Two interlock slides in a switch drive, one 2 mm and one 3 mm thick, move up and down on a pair of posts that stand on a 4 mm steel plate, in dusty, unheated rooms. Measured forward from the plate's front face, the rear slide's back lies at 28 mm and the front slide's face at 33.2 mm; both have slots 8.3 mm wide, and a 0.7 mm thick retaining clip for a Ø6 groove keeps them on. The upper post also anchors the hook of a Ø10 tension spring, whose axis runs upright 17.5 mm from the plate and which pulls with 17 N; the same post should serve both places, which makes 3,600 a year.

All the features are round, so the post is turned from bright mild steel bar and zinc plated. Its Ø8 spigot goes through the plate and is riveted into a countersink, so it needs no screw or nut.

The body is Ø13. Its shoulder, at 27.9 mm, overlaps the 8.3 mm slots by more than 2 mm on each side and so sets the slides' distance from the plate. In front of it a Ø7.95 journal guides them. The clip's groove starts at 33.4 mm. Between shoulder and groove there are 5.5 mm for 5 mm of steel, so the slides move freely past each other.

A neck of Ø7, 10.4 mm long, is centred at 17.5 mm. The spring's hook lies in it and can't wander toward the slides. The pull bends the spigot with 17 N x 17.5 mm on Ø8, only 6 MPa.

The lower post has the neck too, so that one part serves both places.

The part in OpenSCAD (millimetres):

```openscad
// Guide post. The front slide's spring is hooked in the upper one's neck.

$fn = 96;

SHEET = 2;  // the rear slide's thickness
RUN = 0.05;
END_PLAY = 0.2;
PLATE_T = 4;
FRONT_PLATE = 64;
PLATE_FACE = FRONT_PLATE + PLATE_T;
SPIGOT_D = 8;  // posts are riveted flush into the plates' countersinks
SPIGOT_HEAD = 10.5;
SPIGOT_SPARE = 0.5;
POST_D = 13;
SHUTTER_OUT = 96;
GUIDE_D = 8;
GUIDE_NECK = 7;
FEELER_T = 3;
FEELER_SPRING = [10, 1.1];
FEELER_SPRING_OUT = 85.5;
FEELER_OUT = SHUTTER_OUT + SHEET + END_PLAY;

eps = 0.01;

// Revolves a profile of [radius, z] about z.
module lathe(profile) {
    rotate_extrude() polygon(profile);
}

// A turned piece from z = start; each step is a diameter and the z at which it ends.
module stepped(start, steps) {
    lathe([
        [0, start],
        for (i = [0 : len(steps) - 1])
            each [
                [steps[i][0] / 2, i == 0 ? start : steps[i - 1][1]],
                [steps[i][0] / 2, steps[i][1]]
            ],
        [0, steps[len(steps) - 1][1]]
    ]);
}

// The end of a post, in the plate that lies under z = 0.
module spigot(riveted) {
    r = SPIGOT_D / 2;
    head = SPIGOT_HEAD / 2;
    if (riveted)
        lathe([[0, eps], [0, -PLATE_T], [head, -PLATE_T], [r, head - r - PLATE_T], [r, eps]]);
    else
        stepped(-PLATE_T - SPIGOT_SPARE, [[SPIGOT_D - RUN, eps]]);
}

riveted = true;

clip = FEELER_OUT + FEELER_T + END_PLAY - PLATE_FACE;
neck = FEELER_SPRING_OUT - PLATE_FACE;
half = FEELER_SPRING[0] / 2 + END_PLAY;

union() {
    stepped(0, [
        [POST_D, neck - half],
        [GUIDE_NECK, neck + half],
        [POST_D, SHUTTER_OUT - END_PLAY / 2 - PLATE_FACE],
        [GUIDE_D - RUN, clip],
        [6, clip + 0.75],
        [GUIDE_D - RUN, clip + 2.5]
    ]);
    spigot(riveted);
}
```
